- Needed: a propeller that turns clockwise, seen from above, on a quadcopter of about 150 g for beginners. 200,000 a year.
- Lift: 0.37 N at about 4,200 rpm in hover, 0.58 N at up to 5,250 rpm. Torque up to 12 mN·m.
- Datum: the rotor axis, heights in mm above the ground.
- Driving seat: a 4.2 mm round with two flats 3.2 apart, widening 0.6° a side downward, from 50.7 to 58.2. A 1.4 × 4 screw with a 2.7 head goes into its top. The two anticlockwise rotors have the same seat.
- Motor cap below: top at 50. The rotor can drop 0.2.
- Nearest rotor: 157 away in flight, same height and size. With the arms folded it is 34 away, and all blades are turned parallel, 50° off the line between the two rotors.
- Overall height limit: 70.
- It hits furniture and fingers, and the owner replaces it with a small screwdriver.

Fingers and furniture settle the material. Polypropylene bends and springs back, and it is cheap enough to be a spare. It is injection moulded in one piece.

The blades reach 69.5 mm, which leaves about 18 mm to the nearest rotor in flight. Folded, the two rotors' blades pass 1.7 mm apart, seen from above, so they have no room to grow wider. Large blades need less power for the same lift. Seen from above they are 19 mm wide near the hub and 11 mm near the tip, where the air is faster. The blade angle falls from 22° to 16° for the same reason, and the thickness from 1.07 to 0.77 mm outside the root. The lift itself is still to be tested.

The blades rise outward by 1.2°. Their lowest point is at 51.6 mm, so 1.4 mm remains over the cap when the rotor drops.

The 6.4 mm hub has a socket with the seat's two flats, 0.04 mm clear a side. The flats carry the torque; the screw only clamps the 0.9 mm crown down, with its head sunk in the hub. One screw is all the owner undoes.

The anticlockwise propeller fits the same seat, and without a mark nothing tells the two apart. On the wrong rotor it pushes down, and the quadcopter tips over at take-off. So "CW" is moulded on top near the hub, 3 mm high and raised 0.2 mm, and the owner can match the new one to the old, or to the one diagonally opposite. Both blades carry it, which keeps them in balance. The designer of the anticlockwise propeller is asked for "CCW" near its hub, in letters of the same size.

The model, in CadQuery:

```python
"""Propeller CW."""

import math
import cadquery as cq

DRAFT = 1.2
CORE_DRAFT = 0.6  # bosses, ribs and bores
SMALL = dict(clear=1.6, sink=3.1)
SEAT, SEAT_FLATS, SEAT_Z, SEAT_PLAY = 4.2, 3.2, (50.7, 58.2), 0.04
BLADE = [(2, 2.2, -2.2, 0, 2), (5, 3, -4, 8, 1.7), (10.5, 4.5, -8.2, 17, 1.3), (16.5, 4.7, -14, 21, 1.15), (33, 4.9, -11.2, 22, 1.05), (50, 5.1, -8.4, 19, 0.95), (67.5, 5.3, -5.5, 16, 0.8), (69.5, 3.8, -4, 16, 0.8)]
BLADE_Z, BLADE_EDGE, CAMBER, CONING = 57, 0.7, 0.04, 1.2
HUB, HUB_Z, HUB_SEAT_Z = 6.4, (52, 60.3), 59.1

# Mark of the hand: outlines of C and W, where their corner lies on a blade, and how far they stand up
MARK = [
    [(1.8, 3), (0.7, 3), (0, 2.3), (0, 0.7), (0.7, 0), (1.8, 0), (1.8, 0.5), (0.9, 0.5), (0.5, 0.9), (0.5, 2.1), (0.9, 2.5), (1.8, 2.5)],
    [(2.3, 3), (2.9, 0), (3.4, 0), (3.9, 2), (4.4, 0), (4.9, 0), (5.5, 3), (5, 3), (4.62, 1.1), (4.15, 3), (3.65, 3), (3.18, 1.1), (2.8, 3)],
]
MARK_AT, MARK_RAISED = (10.7, 1.8), 0.2


def rise(angle, run=1):
    return run * math.tan(math.radians(angle))


def turned(profile):
    """A solid of revolution about z from a profile of radius and height."""
    return cq.Workplane("XZ").polyline(profile).close().revolve(360, (0, 0, 0), (0, 1, 0))


def half_turn(body):
    return body.rotate((0, 0, 0), (0, 0, 1), 180)


def seat_body(play=0):
    """A round with two flats, which drive the propeller."""
    low, high = SEAT_Z
    r, widening = SEAT / 2 + play, rise(CORE_DRAFT, high - low)
    flats = (
        cq.Workplane("XY", origin=(0, 0, low))
        .rect(2 * (SEAT + widening), SEAT_FLATS + 2 * (play + widening))
        .extrude(high - low, taper=CORE_DRAFT)
    )
    return turned([(0, low), (r + widening, low), (r, high), (0, high)]).intersect(flats)


def camber_line(station):
    """Leading edge, middle and trailing edge of a blade section, as y and z."""
    radius, lead, trail, angle, thick = station
    z = lambda y: BLADE_Z + rise(CONING, radius) + rise(angle, y)
    middle = (lead + trail) / 2
    return [(lead, z(lead)), (middle, z(middle) + CAMBER * (lead - trail) * bool(angle)), (trail, z(trail))]


def propeller(hand):
    """hand 1 turns anticlockwise seen from above, -1 clockwise."""
    sections = []
    for station in BLADE:
        line, halves = camber_line(station), (BLADE_EDGE / 2, station[4] / 2, BLADE_EDGE / 2)
        back, face = ([(hand * y, z + s * h) for (y, z), h in zip(line, halves)] for s in (1, -1))
        sections.append(
            cq.Workplane("YZ", origin=(station[0], 0, 0))
            .moveTo(*back[0])
            .threePointArc(back[1], back[2])
            .lineTo(*face[2])
            .threePointArc(face[1], face[0])
            .close()
            .val()
        )
    blade = cq.Workplane(obj=cq.Solid.makeLoft(sections, True))

    r, (low, high) = HUB / 2, HUB_Z
    hub = turned([(0, low), (r - 0.1, low), (r, BLADE_Z), (r - 0.05, high - 0.2), (r - 0.25, high), (0, high)])

    # The hub is keyed on the seat's flats, and one screw clamps its crown to the seat
    clear, sink = SMALL["clear"] / 2, SMALL["sink"] / 2
    screw = turned([
        (0, SEAT_Z[1]),
        (clear, SEAT_Z[1]),
        (clear, HUB_SEAT_Z),
        (sink, HUB_SEAT_Z),
        (sink + rise(DRAFT, high - HUB_SEAT_Z), high),
        (0, high),
    ])
    return hub.union(blade).union(half_turn(blade)).cut(seat_body(SEAT_PLAY)).cut(screw)


def hand_mark(plain):
    """The letters on both blades, cut from the plain propeller moved up, so that they follow its twist."""
    low, high = HUB_Z
    letters = cq.Workplane("XY", origin=(*MARK_AT, low))
    for letter in MARK:
        letters = letters.polyline(letter).close()
    letters = letters.extrude(high - low)
    return letters.union(half_turn(letters)).intersect(plain.translate((0, 0, MARK_RAISED)))


def make_propeller_cw():
    prop = propeller(-1)
    return prop.union(hand_mark(prop))


result = make_propeller_cw()
```
